Last piece of the robot arm: the plate that tools bolt to. The wrist's output face is zero; measure outward. Angles are about the tool axis, clockwise as seen from the tool.

- Output face: 30.2 mm across, with a 16 mm spigot 1.5 mm high. Six M2.5 threads, 4 mm deep, on a 25.5 mm circle, every 60° from 37.5°. Two 2.5 mm dowels on the same circle at 187.5 and 307.5°, standing out 2.5 mm.
- Tool side: ISO 9409-1-31.5-4-M5, that is 40 h8 outside, a 20 H7 recess, four M5 on 31.5 mm and a 5 mm pin. The pin is at 17°.
- Our own gripper slips over the rim instead and is held by eight radial M2 screws, every 45° from 0°, 4.4 mm out.
- A round contact unit, 16 mm across and 1 mm thick, is glued in the middle, against the spigot. Its 2.4 mm lug sits at 0°, 8.3 mm from the axis.

It must pass 7.7 N m. The tool face should lie close to the wrist. 300 a year.

Since the standard fixes the tool side, my freedom is thickness and how the wrist screws get in. I turn the disc from 7075, as M2 and M5 threads sit in little metal, and then drill and mill it.

It is 7.5 mm thick, so the M5 threads run right through. The 20 mm recess is 4.5 mm deep, and the 16 mm bore behind it takes spigot and contact unit.

The wrist's threads at 157.5 and 337.5° lie behind M5 threads, so they stay empty. Four screws in counterbores 3.2 mm deep leave 4.3 mm under their heads, and an M2.5 × 8 then reaches 3.7 mm into the wrist. The counterbores come within 0.35 mm of the recess. That skin would bend into the fit, so a 3 mm slot opens each one into the recess.

The dowels stand 22.1 mm apart and can carry all the torque: 7.7 / 0.0221 = 348 N each, or 71 MPa. Their holes are 2.53 mm, so both pins enter.

Eight M2 threads, 4.2 mm deep, go in from the rim. The core holes of four of them run out into the counterbores.

CAD program (build123d, mm):

```python
"""Tool flange. z = 0 is the wrist's output face and z runs into the wrist, so the tool face lies at z = -7.5. Angles run counter-clockwise about +z."""

import math
from dataclasses import dataclass, replace
from build123d import *

SLIM_D = 52
EDGE = 0.3  # lead-in chamfer
SLIP = 0.04  # play of a spigot, off the shaft
REAMED = 0.03  # play of a reamed eye on a bought pin, and of the holes that slip over a pair of dowels
PITCH = {1.6: 0.35, 2: 0.4, 2.5: 0.45, 3: 0.5, 5: 0.8, 8: 0.5, 10: 0.5, 12: 1}
CORE = {1.6: 1.25, 2: 1.6, 2.5: 2.05, 3: 2.5, 5: 4.2, 12: 11}
CLEAR = {1.6: 1.8, 2: 2.2, 2.5: 2.7, 3: 3.4}
SPIGOT_D = 16
DOWEL_D = 2.5
DOWEL_ANGLES = (210, 330)
SEAL_W = 2
CAP_Z, CAP_T = 4.3, 2
OUTPUT_Z = CAP_Z + CAP_T  # front of the crossed roller bearing
CLAMP_T = 1.5
TIP_ROOM = 0.5
TUBE_Z = 1
SLIP_RING_L = 16
BALL_W = 4
LIP_T = 1
FRONT_LIP_T = 0.8
WAVE_H = 0.8
SHIELD_T = 4.2
CASE_FLANGE_T = 3
WINDING_GAP = 0.6
TUBE_END = 0.7
CARRIER_H = 6


@dataclass(frozen=True)
class Module:
    d: float  # outside
    flange_d: float  # output flange
    link_pcd: float
    screw: float  # link and cup screws, 12.9, and cup pins
    land_d: float
    journal_l: float
    bearing_d: float  # crossed roller bearing
    bearing_w: float
    seal_d: float
    spline_d: float  # circular spline
    spline_w: float
    pitch_d: float  # flexspline
    cup_l: float
    boss_d: float
    boss_t: float
    shim_t: float  # friction shim under the boss
    cup_pcd: float
    cup_screw_l: float
    tie: float  # tie screws
    tie_l: float
    tie_pcd: float
    stator_d: float  # frameless motor
    stack: float
    winding: float
    gap_d: float
    rotor_bore: float
    case_d: float
    brake_l: float
    brake_screw_l: float
    board_screw_l: float
    ledge_d: float  # bore of the ledge in the link
    mount_pcd: float
    motor_torque: float  # N m, all day
    rated: float  # N m at the output
    peak: float

    journal_z = property(lambda m: OUTPUT_Z + m.journal_l)  # its end
    cup_z = property(lambda m: OUTPUT_Z + m.bearing_w + CLAMP_T)
    boss_z = property(lambda m: m.cup_z + m.boss_t)
    cup_thread = property(lambda m: m.journal_z - m.boss_z + m.cup_screw_l + TIP_ROOM)
    shield_z = property(lambda m: m.cup_z + m.cup_l)
    spline_z = property(lambda m: m.shield_z - m.spline_w)
    nose_z = property(lambda m: m.spline_z + 0.3 + SEAL_W)  # of the rotor shaft
    case_z = property(lambda m: m.shield_z + SHIELD_T)
    ledge_z = property(lambda m: m.case_z + CASE_FLANGE_T)
    front_ball_z = property(lambda m: m.shield_z + FRONT_LIP_T)
    clip_z = property(lambda m: m.front_ball_z + BALL_W)
    stack_z = property(lambda m: m.case_z + WINDING_GAP + m.winding)
    rotor_l = property(lambda m: m.stack + 1)
    rotor_z = property(lambda m: m.stack_z + (m.stack - m.rotor_l) / 2)
    rear_ball_z = property(lambda m: m.rotor_z + m.rotor_l + 0.8)
    wall_z = property(lambda m: m.stack_z + m.stack + m.winding + WINDING_GAP)
    rear_z = property(lambda m: m.rear_ball_z + BALL_W + WAVE_H + LIP_T)
    brake_seat = property(lambda m: m.brake_screw_l - 3)
    carrier_z = property(lambda m: m.rear_z + m.brake_l)
    tube_end = property(lambda m: m.carrier_z + TUBE_END)
    liner_l = property(lambda m: m.tube_end - SLIP_RING_L - 0.2 - TUBE_Z)
    board_z = property(lambda m: m.carrier_z + CARRIER_H)
    lead_r = property(lambda m: (m.stator_d + m.gap_d) / 4)
    pilot_d = property(lambda m: m.d - 2)  # of the motor case on the end shield
    room_d = property(lambda m: m.d - 0.5)  # behind the ledge


SMALL = Module(d=45, flange_d=30.2, link_pcd=25.5, screw=2.5, land_d=22, journal_l=3, bearing_d=31, bearing_w=5, seal_d=27,
               spline_d=40, spline_w=5, pitch_d=28, cup_l=18.5, boss_d=20, boss_t=2, shim_t=0, cup_pcd=14, cup_screw_l=10, tie=2, tie_l=30, tie_pcd=35,
               stator_d=30, stack=12, winding=3, gap_d=19.5, rotor_bore=14, case_d=33, brake_l=8, brake_screw_l=8, board_screw_l=18, ledge_d=34.4, mount_pcd=39,
               motor_torque=0.12, rated=7, peak=11)
WRIST = replace(SMALL, cup_l=10, tie_l=22, stack=7, motor_torque=0.07, rated=4.9, peak=7.7)
FLOOR_T = 4.2


@dataclass(frozen=True)
class Knee:
    """A housing that turns a corner: its neck comes up the z axis, its barrel leaves along x."""
    d: float
    neck: float  # from the corner to the seams
    barrel: float
    neck_blend: float  # from the corner to where the bend begins
    barrel_blend: float
    full: float  # weight of the bend's conic: 1 is a parabola
    face: float  # to the output face that carries it
    output: float  # to the output face of its own module
    clock: float  # turns that module, so that its sockets face the opening
    opening: tuple  # edge of the cover: x, z, radius
    lip: float  # z at which the cover's screw recesses open, with 0.8 of wall left
    below: Module
    inside: Module

    rim = property(lambda k: k.face - FLOOR_T)
    screw_r = property(lambda k: k.d / 2 - 5)


HAND = Knee(SLIM_D, 34.5, 56, 32, 36, 1.3, 26.5, 57, -75, ((4, -22.3, 4.5), (9, -9, 11), (23.5, -3, 8)), -8, WRIST, WRIST)
TOOL_FACE = 67
ADAPTER_T = 2.5
RIM_SCREWS = 8
RIM_Z = -4.4
RIM_THREAD = 4.2
TOOL_RECESS = 3.2
TOOL_RECESS_D = 4.8
TOOL_SLOT_W = 3  # opens each counterbore of the tool flange into its recess, so that no skin stands on the fit
TOOL_TURN, TOOL_SCREW_ANGLES = -180 / RIM_SCREWS, (60, 120, 240, 300)  # turn of the wrist's threads and dowels against the rim screws; the four threads in use, before that turn
TOOL_D, ISO_PILOT_D, ISO_PILOT_H = 40, 20, 4.5  # ISO 9409-1-31.5-4-M5: 40 h8 outside, 20 H7 recess
ISO_PCD = 31.5
ISO_PIN_D = 5
ISO_PIN_ANGLE = 17
KEY_D, KEY_OUT = 2.5, 0.3  # a round lug on each half of the tool connector lies in a notch of its bore


def polar(r, angle, z=0):
    return Vector(r * math.cos(math.radians(angle)), r * math.sin(math.radians(angle)), z)


def circle_of(pcd, angles, z=0):
    """Places on a bolt circle, at the given angles or so many evenly spaced."""
    if isinstance(angles, int):
        angles = [360 * k / angles for k in range(angles)]
    return [Pos(polar(pcd / 2, angle, z)) for angle in angles]


def half_section(*corners):
    """Sketch to revolve about z, from corners (diameter, z) or (diameter, z, chamfer)."""
    spots, points = [Vector(c[0] / 2, c[1]) for c in corners], []
    for k, corner in enumerate(corners):
        neighbours = (spots[k - 1], spots[(k + 1) % len(spots)])
        points += [spots[k] + (n - spots[k]).normalized() * corner[2] for n in neighbours] if len(corner) > 2 else [spots[k]]
    with BuildSketch(Plane.XZ) as sketch:
        with BuildLine():
            Polyline(*points, close=True)
        make_face()
    return sketch.sketch


def tapped(d, depth):
    """Cutter for a blind thread that goes down from z = 0, with its deeper core hole."""
    end = depth + 3 * PITCH[d]
    with BuildPart() as hole:
        revolve(half_section((0, 0), (d, 0), (d, -depth), (CORE[d], -depth), (CORE[d], -end), (0, -end - 0.3 * CORE[d])), Axis.Z)
    return hole.part


def frame(origin, back, x):
    return Plane(origin, x_dir=x, z_dir=back).location


TOOL_FRONT = HAND.output + ADAPTER_T - TOOL_FACE
RIM_HOLES = [frame((0, 0, RIM_Z), polar(1, 360 * k / RIM_SCREWS), (0, 0, 1)) for k in range(RIM_SCREWS)]

pilot, rim = TOOL_FRONT + ISO_PILOT_H, TOOL_D - SLIP / 2
with BuildPart() as flange:
    revolve(half_section((ISO_PILOT_D, TOOL_FRONT, 0.2), (rim, TOOL_FRONT, 0.5), (rim, 0, EDGE), (SPIGOT_D, 0, EDGE), (SPIGOT_D, pilot, 0.2), (ISO_PILOT_D, pilot)), Axis.Z)
    with Locations((SPIGOT_D / 2 + KEY_OUT, 0)):
        Hole(KEY_D / 2)
    with Locations(Rot(Z=TOOL_TURN)):
        with Locations(*circle_of(WRIST.link_pcd, TOOL_SCREW_ANGLES, TOOL_FRONT)):
            Hole(CLEAR[2.5] / 2)
            Hole(TOOL_RECESS_D / 2, TOOL_RECESS)
        with Locations(*[Rot(Z=angle) * Pos(Z=TOOL_FRONT) for angle in TOOL_SCREW_ANGLES]):
            Box(WRIST.link_pcd / 2, TOOL_SLOT_W, TOOL_RECESS, align=(Align.MIN, Align.CENTER, Align.MIN), mode=Mode.SUBTRACT)
        with Locations(*circle_of(WRIST.link_pcd, DOWEL_ANGLES)):
            Hole((DOWEL_D + REAMED) / 2)
    with PolarLocations(ISO_PCD / 2, 4, ISO_PIN_ANGLE + 45):
        Hole(5 / 2)
    with Locations(polar(ISO_PCD / 2, ISO_PIN_ANGLE)):
        Hole(ISO_PIN_D / 2)
    for place in RIM_HOLES:
        add(place * Pos(Z=TOOL_D / 2) * tapped(2, RIM_THREAD), mode=Mode.SUBTRACT)

result = flange.part
```
